A self-driving sales cart hangs its two wheels on a 6 mm aluminium plate. Two identical members run across the cart under that plate and stiffen it. Datum: floor below the middle of the wheel axis; x to the rear, y across, z up.

- Plate: underside at z = 137, covering x = ±55 and y = ±188. The members lie along its front and rear edges.
- Heads of M8 screws, 13 mm across, hang under the plate at x = ±20; keep clear of them.
- Floor pan: against the underside at z = 112, held by vertical M5 bolts at x = ±42.5, y = ±25. These must stay tight.
- Two aluminium frame rails, 25 mm square, butt against the rear member at x = 55, y = ±137.5.
- Load: 810 N upward at each wheel, y = ±256, with 300 N sideways at the floor, shocks included, shared by both members.
- 100 a year.

The plate and the floor pan fix the height at 25 mm. A 25 × 25 × 2 tube in 6061-T6 fills it, welds to the aluminium plate and rails, and only needs sawing and drilling. Centred at x = ±42.5, it starts at 30 mm, 3.5 mm clear of the M8 heads.

A wheel bends the pair with 810 N × 118.5 mm + 300 N × 124.5 mm = 133 N m at the rails, or 67 N m a tube. At the bolt holes, counting only what the drill leaves, the section has about 840 mm³, so the stress is 80 MPa. That is acceptable even in metal softened by welding.

The length is 376 mm, the same as the plate. Two 10.1 mm holes pass through top and bottom, 25 mm to each side of the middle. They take welded-in bushes, so that an M5 bolt clamps solid metal and does not squeeze the 2 mm walls together. Both positions use the same piece.

The model, in CadQuery:

```python
"""Axle tube. It is drawn along z, from the middle of its end at the cart's y = -188; its x points up in the cart, and its y to the rear."""

import cadquery as cq

TUBE = 25
TUBE_WALL = 2
AXLE_HALF = 188
FRONT_BOLT_Y = 25
BUSH_HOLE = 10.1
TUBE_R = 2

length = 2 * AXLE_HALF
bore = cq.Workplane("XY").rect(TUBE - 2 * TUBE_WALL, TUBE - 2 * TUBE_WALL).extrude(length)

# a through bolt clamps a welded bush
holes = (
    cq.Workplane("YZ", origin=(-TUBE / 2, 0, 0))
    .pushPoints([(0, AXLE_HALF - FRONT_BOLT_Y), (0, AXLE_HALF + FRONT_BOLT_Y)])
    .circle(BUSH_HOLE / 2)
    .extrude(TUBE)
)

result = (
    cq.Workplane("XY")
    .rect(TUBE, TUBE)
    .extrude(length)
    .edges("|Z")
    .fillet(TUBE_R)
    .cut(bore)
    .cut(holes)
)
```
